This bracket holds a micrometer head and, facing it, a return spring; between them a lug on a rotary table is pushed to and fro by ±4.6 mm to set its angle. Taking the micrometer's axis as datum, with the lug's mid position as zero along it: the stem is Ø9.5 and 8 mm long, and its shoulder must stand at −22 mm; the spring, Ø6 outside, needs its fixed end at +22 mm and pushes with 9 to 18 N; the lug is 8 mm thick and reaches 4 mm below the axis. The bracket hangs under a 6 mm plate whose underside lies 14 mm below the axis and whose edge is 24 mm to the left, with two M4 screws from above, 40 mm to the left at −10 and +16 mm; a guide shaft passes under the plate, its top 23 mm below the axis. Forty a year, for a dry laboratory.

Micrometer and spring push against each other through the lug. If one piece holds both, their force closes inside it, and the screws see little more than the table's friction. So this is a single part, milled from aluminium 6061-T6.

- **Tab:** between plate and guide shaft there are 9 mm. A 7 mm tab leaves 2 mm over the shaft and gives the M4 screws 7 mm of thread.
- **Posts:** the front one is 8 mm thick, as long as the stem, with an M3 grub screw from above to hold it. The rear one is 5 mm thick, with a spring seat Ø6.2 and 2 mm deep. Both are 14 mm wide.
- **Web:** it joins the posts and ends 6 mm below the axis, 2 mm under the lug, so each post stands only 6 mm free below the line of force and hardly bends.

Bore and spring seat are cut in line from the front in one set-up.

The model, in build123d:

```python
"""Angle bracket. About the angle micrometer's axis; its tab lies under the carrier."""

from build123d import *

SHAFT_Z = 134
HOUSING_R = 23
CARRIER_T = 6
CARRIER_TOP = SHAFT_Z + HOUSING_R
STEM_D, STEM_L = 9.5, 8  # micrometer head 0-13 mm
POST_W = 14
POST_TOP = 8.5
SPRING_SEAT_D, SPRING_SEAT = 6.2, 2
ANGLE_X, ANGLE_Z, ANGLE_POSTS = 131, 165, ((-22, -14), (20, 25))
ANGLE_WEB = -6
ANGLE_BRACKET_SCREWS = [(91, -10), (91, 16)]
X, Y, Z = Vector(1, 0, 0), Vector(0, 1, 0), Vector(0, 0, 1)
CUT = Mode.SUBTRACT
STANDING = (Align.CENTER, Align.CENTER, Align.MIN)


def at(point, way=Z, along=None):
    """The place at point whose z axis is way."""
    return Location(Plane(origin=point, x_dir=along, z_dir=way))


def about(half, middle=0):
    return middle - half, middle + half


def block(xs, ys, zs, mode=Mode.ADD):
    with Locations(tuple(sum(span) / 2 for span in (xs, ys, zs))):
        Box(*(abs(span[1] - span[0]) for span in (xs, ys, zs)), mode=mode)


def rod(d, length, way, *starts, mode=Mode.ADD):
    with Locations(*(at(start, way) for start in starts)):
        Cylinder(d / 2, length, align=STANDING, mode=mode)


def drill(d, depth, way, *mouths):
    rod(d, depth, way, *mouths, mode=CUT)


def prism(way, span, corners, mode=Mode.ADD):
    """Extrudes corners (u, v, radius) over span along X (y, z), Y (x, z) or Z (x, y)."""
    plane = Plane.YZ.offset(span[0]) if way == X else Plane.XZ.offset(-span[0]) if way == Y else Plane.XY.offset(span[0])
    with BuildSketch(plane, mode=Mode.PRIVATE) as outline:
        Polygon(*(corner[:2] for corner in corners), align=None)
        for u, v, radius in (corner for corner in corners if len(corner) == 3 and corner[2]):
            fillet(outline.vertices().sort_by_distance((u, v, 0))[0], radius)
    extrude(outline.sketch, amount=span[1] - span[0], dir=way, mode=mode)


(front, rear), seat = ANGLE_POSTS, CARRIER_TOP - CARRIER_T - ANGLE_Z
with BuildPart() as bracket:
    prism(X, about(POST_W / 2), [(front[0], seat), (front[0], POST_TOP), (front[1], POST_TOP), (front[1], ANGLE_WEB), (rear[0], ANGLE_WEB), (rear[0], POST_TOP), (rear[1], POST_TOP), (rear[1], seat)])
    block((ANGLE_BRACKET_SCREWS[0][0] - 7 - ANGLE_X, POST_W / 2), (front[0], rear[1]), (seat - 7, seat))
    drill(STEM_D, STEM_L, Y, (0, front[0], 0))
    drill(3, POST_TOP, Z, (0, sum(front) / 2, 0))
    drill(SPRING_SEAT_D, SPRING_SEAT, Y, (0, rear[0], 0))
    drill(4, 7, -Z, *((x - ANGLE_X, y, seat) for x, y in ANGLE_BRACKET_SCREWS))

result = bracket.part
```
